Inside a robot joint, a solenoid pin stops a hardened steel star when the power fails. The star must then slip against the motor shaft and not stop it dead. We need the friction discs that grip it, one on each side, turning with the shaft.

The shaft is 19 mm outside and 16 mm inside, with a slot 4.2 mm wide cut right across it. A separate 15 mm tube turns inside the shaft. The star is 2 mm thick and solid out to a radius of 17.2 mm. The pin comes up between its arms, and its inner side is 19.5 mm from the axis.

In the largest joints a spring presses the stack with 520 N and the star slips at 3.5 N m, shared by two discs. It runs dry and slips only in emergencies. The same disc serves every joint: 720 a year.

Each disc passes half the torque, 1.75 N m, from the star's face to the slotted shaft. Phosphor bronze runs dry against hardened steel without seizing, so the soft part is the cheap one.

The ring is 34 mm outside, just within the star's solid part and 2.5 mm clear of the pin. The 19.2 mm bore slides on the shaft, so the spring can follow wear. Over that face 520 N gives about 0.8 MPa.

Two tabs, 4 mm wide, reach inward through the shaft's slot to 8 mm from the axis, 0.5 mm short of the inner tube. At the slot's sides, 2.1 mm off the centre line, the round shaft ends 9.27 mm out, so a tab bears on 1.27 mm of its wall. Each carries 1.75 / (2 × 0.00863) = 101 N on 1.27 × 1.5 mm, or 53 MPa. That is light for this bronze, so 1.5 mm is thick enough. Round reliefs at the tabs' roots take away the corners that would ride on the slot's edges.

All of it is a flat outline, so it is laser cut, then tumbled: a burr would score the star and upset the slip torque.

The part in FreeCAD (millimetres):

```python
"""Brake washer."""

import FreeCAD as App
import Part
from FreeCAD import Vector

SHAFT_BORE = 16
STAR_SEAT = 19


def block(x, y, z):
    return Part.makeBox(*(abs(b - a) for a, b in (x, y, z)), Vector(min(x), min(y), min(z)))


def grid(xs, ys):
    return [(x, y) for x in xs for y in ys]


def make_ring(bore_d, outside, z0, z1):
    ring = Part.makeCylinder(outside / 2, z1 - z0, Vector(0, 0, z0))
    return ring.cut(Part.makeCylinder(bore_d / 2, z1 - z0, Vector(0, 0, z0)))


WASHER_T = 1.5
WASHER_D = 34
WASHER_TAB = 4

washer = make_ring(STAR_SEAT + 0.2, WASHER_D, 0, WASHER_T)
tabs = [
    block((side * SHAFT_BORE / 2, side * 12), (-WASHER_TAB / 2, WASHER_TAB / 2), (0, WASHER_T))
    for side in (-1, 1)
]
washer = washer.multiFuse(tabs).removeSplitter()
for x, y in grid((-STAR_SEAT / 2, STAR_SEAT / 2), (-WASHER_TAB / 2 - 0.8, WASHER_TAB / 2 + 0.8)):  # reliefs at the tabs' roots
    washer = washer.cut(Part.makeCylinder(0.8, WASHER_T, Vector(x, y, 0)))

result = washer.removeSplitter()
Part.show(result)
```
